Drink that runs off a tipping tray must not fall into the 7 mm slot between two waste containers, so this piece covers the slot and the arm above it. The arm is a 15 mm square tube with 2 mm corner radii; measured from the middle of its top face, the bags' inner edges begin 8 mm to each side, the container tops slide past 20 mm below, and two 3 mm plates on the arm leave a free length from 49 to 261 mm from the bin's axis. Cleaners' hands brush against it when they change bags, and 300 are needed a year.

A strip rolled to one radius does the whole job, with no fold for dirt to sit in. It is 0.8 mm 304, laser cut, rolled to 20 mm inside radius over 120 degrees, and 211 mm long, which leaves 0.5 mm to the plate at each end.

At that radius it rests on the arm's two upper corners, which set its height and centre it for stitch welding. It can still turn about its own axis on them, so a simple jig holds both eaves level until it is welded. Its crown stands only 1.7 mm above the arm, below the tops of the neighbouring plates. The eaves come down 17 to 18 mm from the middle, so drips fall about 9 mm inside the bags' edges. They end 9 mm below the arm's top and leave 11 mm for the containers to slide under.

The cut edges are tumbled smooth, because hands meet them.

The part in build123d (millimetres):

```python
"""Side ridge. The origin is the centre of its radius, 19.1 below the arm's top face; y is up, and z runs outward along the arm from 49.5 off the bin's axis."""

import math
from build123d import *

SIDE_LAND, REAR_LAND = (261, 66), (258, 132)  # inner edge and width, at the posts
FRONT_LAND_R = 278
RIDGE_R, RIDGE_T, RIDGE_HALF, RIDGE_GAP = 20, 0.8, 60, 0.5  # inside radius; half angle; off hub plate and land
PAN_COVER_R = 47
PAN_COVER_REAR = 69
HUB_MARGIN = 2


def polar(radius, angle):
    return radius * math.cos(math.radians(angle)), radius * math.sin(math.radians(angle))


def sector(inner, outer, start, end):
    """A part of a ring between two angles."""
    with BuildSketch() as sketch:
        with BuildLine():
            CenterArc((0, 0), outer, start, end - start)
            CenterArc((0, 0), inner, start, end - start)
            for angle in (start, end):
                Line(polar(inner, angle), polar(outer, angle))
        make_face()
    return sketch.sketch


RIDGE_SPANS = {name: (start + HUB_MARGIN + RIDGE_GAP, end - RIDGE_GAP) for name, start, end in (
    ("front", PAN_COVER_R, FRONT_LAND_R), ("side", PAN_COVER_R, SIDE_LAND[0]), ("rear", PAN_COVER_REAR, REAR_LAND[0]))}
name = "side"

start, end = RIDGE_SPANS[name]
with BuildPart() as part:
    extrude(sector(RIDGE_R, RIDGE_R + RIDGE_T, 90 - RIDGE_HALF, 90 + RIDGE_HALF), end - start, dir=(0, 0, 1))

result = part.part
```
